A robot's screen and the camera above it must tilt as one. Design the piece that joins both to the hinge. Datum: middle of the screen's back; x across, y rearward, z up.

- Screen: 282 × 176 × 24 mm, 1 kg, VESA 75 with M4 threads.
- Hinge axis along x at y 21, z 0. Its friction faces press on x ±55 from outside, 30 mm across, with M6 studs.
- Tilt stops: M4 screws from outside at y 48, z 0.
- Camera housing: underside at z 101, about 0.2 kg, M4 threads at x ±22, y −30.
- Tilt is 20° each way. Allow a 50 N knock on the camera at z 131.
- Indoors, wiped with disinfectant.
- 10 a year.

All the faces asked for are flat, so one folded sheet joins them. I laser-cut it from 3 mm aluminium 5052-H32, fold it three times to an inner radius of 3 mm and powder coat it.

A plate 96 mm wide and 94 mm high lies on the screen's back with 4.5 mm holes on the 75 mm square. Two ears fold back, 110 mm apart outside and 40 mm high, which supports the whole of each 30 mm friction face. They are 57 mm long, so the tilt stops sit 9 mm from the edge.

An arm 70 mm wide rises behind the screen and folds forward over it. Its shelf is 52 mm deep and clears the screen's top edge by 10 mm. A 50 N knock bends the arm where it leaves the plate with 50 × 0.084 = 4.2 N m. The section modulus is 70 × 3²/6 = 105 mm³, so the stress is 40 MPa.

Hinge and stops screw into self-clinching nuts in the ears.

The part in build123d (millimetres):

```python
"""Cradle. Origin on the screen's back, at the middle of the VESA holes."""

from build123d import *

SHEET = 3  # thickness; bent to an inner radius of the same
CLEAR = {2.5: 2.9, 3: 3.4, 4: 4.5, 5: 5.5, 6: 6.6, 8: 9}  # clearance holes
CLINCH = {4: (5.4, 7.9, 2), 5: (6.4, 8.7, 2), 6: (8.7, 11, 4)}  # self-clinching nuts: shank, body, height
VESA = 75  # VESA MIS-D, M4
PIVOT_OFF = 21
CRADLE_W, CRADLE_H, EAR_H, EAR_L = 110, 94, 40, 57
NECK_H, SHELF_REACH, CAMERA_NECK_W = 101, 52, 70  # the cradle's arm under the camera
PEG_R = 27
CAMERA_SCREWS, CAMERA_SCREW_OFF = 44, 30
LEFT = (1, 0, 0)
FRONT = (0, -1, 0)
REAR = (0, 1, 0)


def corners(pitch):
    """The four points of a rectangular pattern."""
    return [(i * pitch[0] / 2, j * pitch[1] / 2) for i in (-1, 1) for j in (-1, 1)]


def facing(x, y, z, way):
    """A place whose z points the given way."""
    return Plane((x, y, z), z_dir=way).location


def folded(points, t):
    """Section of sheet folded along a middle line, with inner radii of one thickness."""
    with BuildSketch() as section:
        with BuildLine():
            FilletPolyline(*points, radius=1.5 * t)
        trace(line_width=t)
    return section.sketch.clean()


x, t = (CRADLE_W - SHEET) / 2, SHEET / 2
ears = folded([(-x, EAR_L), (-x, t), (x, t), (x, EAR_L)], SHEET)
arm = folded([(t, 0), (t, NECK_H - t), (-SHELF_REACH, NECK_H - t)], SHEET)
with BuildPart() as cradle:
    with BuildSketch(Plane.XZ):
        RectangleRounded(CRADLE_W - 4 * SHEET - 2, CRADLE_H, 5)
    extrude(amount=SHEET, dir=REAR)
    extrude(ears, amount=EAR_H / 2, both=True)
    extrude(Plane.YZ * arm, amount=CAMERA_NECK_W / 2, both=True)
    fillet(cradle.edges().filter_by(Axis.X).group_by(Axis.Y)[-1], 5)
    fillet(cradle.edges().filter_by(Axis.Z).group_by(Axis.Y)[0], 5)
    with Locations(*[facing(u, 0, v, FRONT) for u, v in corners((VESA, VESA))]):
        Hole(CLEAR[4] / 2)
    with Locations(facing(0, PIVOT_OFF, 0, LEFT)):
        Hole(CLINCH[6][0] / 2)
    with Locations(facing(0, PIVOT_OFF + PEG_R, 0, LEFT)):
        Hole(CLINCH[4][0] / 2)
    with Locations(*[(side * CAMERA_SCREWS / 2, -CAMERA_SCREW_OFF, NECK_H) for side in (-1, 1)]):
        Hole(CLEAR[4] / 2, SHEET)

result = cradle.part
```
